Two slim finger arms lie side by side in a surgical robot's working end, and links push them apart inside the patient. This piece gives the links their hold on an arm.

- It stands on a flat along the arm's inner side. The flat is the datum.
- A 1.5 mm pin, 1.55 mm above the flat, must turn freely in it.
- A link is welded to each end of the pin. The links are 3 mm wide, and their inner faces are 3.5 mm apart.
- With the arms folded together, the plane midway between them is 3.1 mm from the flat. The other arm has the same piece at the same place, so nothing may cross that plane.
- Load: up to 112 N through the pin, in directions that change as the arm swings through 30°.
- Body fluids; sliding metal surfaces must not gall.
- 50 a year.

There are only 3.1 mm between the flat and the middle plane, so the lug is 3.05 mm high. Two facing lugs then clear each other by 0.1 mm when the arms are folded.

I laser cut it from 3 mm stainless 304 and drill the pin's hole to 1.6 mm. The 3 mm thickness fills the space between the links except for 0.25 mm a side, and gives the pin a long bearing: 112 N / (1.5 × 3) = 25 N/mm².

The foot is 7 mm long and tapers to a rounded eye, 5.4 mm wide at the pin's axis. When the arms are folded, the links' edges lie only 0.05 mm above the flat, so a bead along the faces toward the links would jam them. The foot is welded across its two ends instead, where no link passes. With a 0.3 mm throat these welds bear 112 N / (2 × 3 × 0.3) = 62 N/mm² in shear alone. The long foot sets them 7 mm apart, and the sides take the load when the link pulls at an angle. The pull also lifts one end of the foot, as the pin stands above the flat and the link leans up to 13° from it: 109 N × 1.55 / 7 + 25 N / 2 = 37 N. With 55 N of shear that makes 66 N / (3 × 0.3) = 73 N/mm² in that weld, and 304 yields in shear at about 118 N/mm².

Once welded, it is coated with the arm in black PTFE, which keeps the stainless pin from galling in its hole. The hole's size allows for this coat: 0.025 mm on the wall closes a 1.55 mm hole to 1.5 mm, and the pin binds. At 1.6 mm the pin keeps 0.05 mm of play, and the coat must be no thicker than 0.025 mm. It then leaves 0.05 mm between facing lugs, 0.225 mm to each link and, as the arm's flat is coated too, only 0.025 mm under the links' edges. The pin's play can just take up this last gap while the links carry no load, and their edges then rest on the coated flat.

The model, in build123d:

```python
"""Arm lug. Its foot stands on the arm's flat, at y = 1.55. The origin is on the pin's axis, and the lug rises from the flat toward -y."""

import math
from build123d import *

FINGER_Y = 6.5
TAB_SPLIT = (3.4, 3.55)
LUG_LEN = 7
LINK_WIDE = 3
LINK_PLAY = 0.05
COAT = 0.025  # black PTFE, at its thickest; it lines the pin's hole too
LINK_Y = 1.55
PUSH_ROD_D = 3
LINK_PIN_D = 1.5
CUT = Mode.SUBTRACT
X, Y, Z = Vector(1, 0, 0), Vector(0, 1, 0), Vector(0, 0, 1)


def sin(a):
    return math.sin(math.radians(a))


def tan(a):
    return math.tan(math.radians(a))


def seat(point, normal, x_dir=None):
    """Where a screw's head bears or a hole begins; its z points out of the work."""
    normal = Vector(normal).normalized()
    x_dir = x_dir or (X if abs(normal.X) < 0.9 else Y)
    return Plane(Vector(point), x_dir=(x_dir - normal * x_dir.dot(normal)), z_dir=normal).location


def on_top(points, z, way=1):
    return [seat((x, y, z), Z * way) for x, y in points]


def outline(points):
    """A face through the corners (x, y) or (x, y, radius)."""
    corners, ends = [Vector(p[0], p[1]) for p in points], []
    for k, p in enumerate(points):
        here, radius = corners[k], p[2] if len(p) > 2 else 0
        back, ahead = (corners[k - 1] - here).normalized(), (corners[(k + 1) % len(points)] - here).normalized()
        half = back.get_angle(ahead) / 2
        if radius:
            reach = radius / tan(half)
            ends.append((here + back * reach, here + (back + ahead).normalized() * (radius / sin(half) - radius), here + ahead * reach))
        else:
            ends.append((here,))
    edges = []
    for this, following in zip(ends, ends[1:] + ends[:1]):
        if len(this) == 3:
            edges.append(Edge.make_three_point_arc(*this))
        if (this[-1] - following[0]).length > 1e-6:
            edges.append(Edge.make_line(this[-1], following[0]))
    face = Face(Wire(edges))
    return face if face.normal_at().Z > 0 else -face


def rounds(seats, d, depth, start=0):
    return [Solid.make_cylinder(d / 2, depth, Plane(s * Pos(0, 0, -start - depth))) for s in seats]


def drill(seats, d, depth, start=0):
    add(rounds(seats, d, depth, start), mode=CUT)


foot, eye = FINGER_Y - LINK_Y - TAB_SPLIT[0], LINK_WIDE / 2
with BuildPart() as part:
    extrude(outline([(-LUG_LEN / 2, foot), (-LUG_LEN / 2, foot - 0.6), (-eye, -eye, 1.4), (eye, -eye, 1.4), (LUG_LEN / 2, foot - 0.6), (LUG_LEN / 2, foot)]), PUSH_ROD_D / 2, both=True)
    drill(on_top([(0, 0)], PUSH_ROD_D / 2), LINK_PIN_D + LINK_PLAY + 2 * COAT, PUSH_ROD_D)

result = part.part
```
